Two nested compression springs close our prosthetic hand. A telescopic strut keeps them straight, and this is its upper half.

Datum is the pin that it hangs on: 4.98 mm in diameter, with 8.3 mm of room along it. The lower half hangs on a second pin, 44.7 mm away with the hand open and 55.7 mm shut. From that pin its 5.8 mm shank reaches 38.5 mm, and a thicker part ends at 15 mm.

The outer spring is 19 mm outside and 14.6 mm inside, and 26.7 mm long when the hand is open. Its far end sits 12 mm from the second pin. The inner spring is 13.4 mm outside and 10.4 mm inside, and 3 mm shorter, 1.5 mm at each end. Open, they push with 131 N and 58 N.

The strut slides at every grip, with grease only at assembly. Build rate: 1,500 hands a year, one each.

It slides, turns on a steel pin and carries under 190 N, so a plastic will do, and turning needs no mould. I choose PA6.

The eye is 8 mm across with a 5.1 mm cross hole. The outer spring's length puts its seat 6 mm from the pin. The seat is a 19 mm flange, 1.5 mm thick. On it a 14.2 mm step, 1.5 mm high, centres the outer spring and seats the inner one. Flange and step together are 3 mm thick where they meet the eye, and bend there at about 18 MPa.

A 9.5 mm guide runs inside the inner spring with 0.45 mm a side, and ends 29 mm from the pin. Open, that leaves 0.7 mm to the other half. The 6 mm bore is 23.5 mm deep, which leaves the shank's tip the same 0.7 mm. Shut, 11.8 mm of shank is still inside, about two diameters, so the strut stays straight.

CAD program (CadQuery, mm):

```python
"""Spring tube. The head of the strut, which keeps the springs straight.

Built from the free end of its eye: the pin's axis crosses at z = 4, along x, and z runs toward the second pin.
"""

import cadquery as cq

SLIP = 0.1
LEAD = 0.3
OUTER_COIL = (19, 2.2, 8, 47.5)
STRUT_EYE_D = 8
STRUT_TAIL = 4
HEAD_SEAT = 6
STRUT_SEAT_T, STRUT_STEP_D, STRUT_STEP_H = 1.5, 14.2, 1.5  # the step centres the outer spring and seats the inner
STRUT_GUIDE_D = 9.5
STRUT_BORE = 6
STRUT_L = 21.5
STRUT_BORE_L = 23.5
POST_D = 5

# Eye, the seats of the two springs, and a guide for the inner one
half = (
    cq.Workplane("XY")
    .circle(STRUT_EYE_D / 2)
    .extrude(STRUT_TAIL + HEAD_SEAT - STRUT_SEAT_T)
    .faces(">Z")
    .workplane()
    .circle(OUTER_COIL[0] / 2)
    .extrude(STRUT_SEAT_T)
    .faces(">Z")
    .workplane()
    .circle(STRUT_STEP_D / 2)
    .extrude(STRUT_STEP_H)
    .faces(">Z")
    .workplane()
    .circle(STRUT_GUIDE_D / 2)
    .extrude(STRUT_L)
    .faces(">Z")
    .workplane()
    .hole(STRUT_BORE, STRUT_BORE_L)
    .faces("<Z or >Z")
    .edges()
    .chamfer(LEAD)
)

pin_hole = (
    cq.Workplane("YZ", origin=(0, 0, STRUT_TAIL))
    .circle((POST_D + SLIP) / 2)
    .extrude(STRUT_EYE_D, both=True)
)

result = half.cut(pin_hole)
```
